- Guides a syringe holder up and down while its needle is levelled, and gives the locking screw something to press on.
- Datum: lower end of a slot in the head block.
- Slot: 12 mm wide, 8 mm deep, 69 mm long, open at both ends.
- Lock: a steel M4 screw through the slot's side wall, 23 mm up, at half depth: a thumb screw on the left head, a set screw on the right. It is tightened at a new height each time.
- Holder: a 5.3 mm plate over the slot, with countersunk M3 holes 9 and 23 mm up. Two shoulder screws with wave washers keep it flat against the block as it slides.
- Travel: 4 mm in all.
- Load: 2.5 kg on the holder.
- A needle must not lean as it is set. 1,200 a year.

The lock screw bites at a slightly different height at each setting. In aluminium its tip would leave dents, and the next fine adjustment would slip back into them. So the key is stainless 303, which also machines well.

It is 11.92 mm wide, 0.04 mm free on each side, and the screw pushes it flat against the far wall. At 50 mm it is four times as long as it is wide, which keeps the holder from leaning. It is 7.8 mm deep, so the holder's plate meets the block before the key touches the slot's floor.

Holding 25 N by friction on two faces, at 0.15, takes about 85 N from the screw, which fingers can give on the thumb screw, and a hexagon key on the set screw. Two M3 threads run right through for the holder's screws. The key is milled from bar in two set-ups and tumbled.

CAD program (build123d, mm):

```python
"""Height key, at mid-travel. The slot's lower end is at z = 250 and its mouth at y = 21; it deepens toward +Y."""

import math
from collections import namedtuple
from build123d import *

FRONT = (0, -1, 0)
HOME = Location()
PITCH = {3: 0.5, 4: 0.7, 5: 0.8, 6: 1.0}
TAP_DRILL = {3: 2.5, 4: 3.3, 5: 4.2, 6: 5.0}
CLEARANCE = {3: 3.4, 4: 4.5, 5: 5.5, 6: 6.6}
COUNTERBORE = {3: 6, 4: 7.5, 5: 9.5, 6: 11}
COUNTERSINK = 2.24  # ISO 10642 head, in thread diameters
LEAD_IN = 0.3
Holes = namedtuple("Holes", "kind size way points depth sink", defaults=[0])


def turned(place, way):
    return tuple(round(v, 6) + 0.0 for v in (place * Pos(way)).position - place.position)


def carried(place, point):
    return tuple(round(v, 4) + 0.0 for v in (place * Pos(point)).position)


def mating(holes, places, into, kind, depth, gap=0):
    """The holes in the piece that stands at into, in line with those of the pieces that stand at places."""
    shifts = [into.inverse() * place for place in places]
    exits = [Vector(p) - Vector(holes.way) * (holes.depth + gap) for p in holes.points]
    return Holes(kind, holes.size, turned(shifts[0], holes.way), [carried(s, p) for s in shifts for p in exits], depth)


HOLDER_FACE = 15.7
HOLDER_BACK = 21
KEY_W = 12
KEY_T = 8
KEY_Z = (252, 302)
KEY_SCREWS = Holes("countersink", 3, FRONT, [(0, HOLDER_FACE, z) for z in (259, 273)], HOLDER_BACK - HOLDER_FACE)
KEY_HOLES = [mating(KEY_SCREWS, [HOME], HOME, "through thread", KEY_T - 0.2)]


def block(x0, x1, y0, y1, z0, z1, mode=Mode.ADD):
    with Locations(((x0 + x1) / 2, (y0 + y1) / 2, (z0 + z1) / 2)):
        Box(abs(x1 - x0), abs(y1 - y0), abs(z1 - z0), mode=mode)


def hole_profile(holes):
    size, depth = holes.size, holes.depth
    r = CLEARANCE[size] / 2 if holes.kind in ("clear", "counterbore", "countersink") else size / 2
    mouth = [(r + LEAD_IN, 0), (r, -LEAD_IN)] if "ream" in holes.kind else [(r, 0)]
    if holes.kind in ("thread", "blind ream"):
        core, run_out = (TAP_DRILL[size] / 2, 2.5 * PITCH[size]) if holes.kind == "thread" else (r, 1)
        return mouth + [(r, -depth), (core, -depth), (core, -depth - run_out), (0, -depth - run_out - core / math.tan(math.radians(70)))]
    if holes.kind == "counterbore":
        mouth = [(COUNTERBORE[size] / 2, 0), (COUNTERBORE[size] / 2, -holes.sink), (r, -holes.sink)]
    if holes.kind == "countersink":
        mouth = [(COUNTERSINK * size / 2, 0), (r, r - COUNTERSINK * size / 2)]
    return mouth + [(r, -depth), (0, -depth)]


def drill(*table):
    for holes in table:
        half = Face(Wire.make_polygon([(r, 0, z) for r, z in [(0, 0)] + hole_profile(holes)]))
        with Locations(*[Plane(p, z_dir=holes.way) for p in holes.points]):
            add(Solid.revolve(half, 360, Axis.Z), mode=Mode.SUBTRACT)


with BuildPart() as key:
    block(0.04 - KEY_W / 2, KEY_W / 2 - 0.04, HOLDER_BACK, HOLDER_BACK + KEY_T - 0.2, *KEY_Z)
    drill(*KEY_HOLES)

result = key.part
```
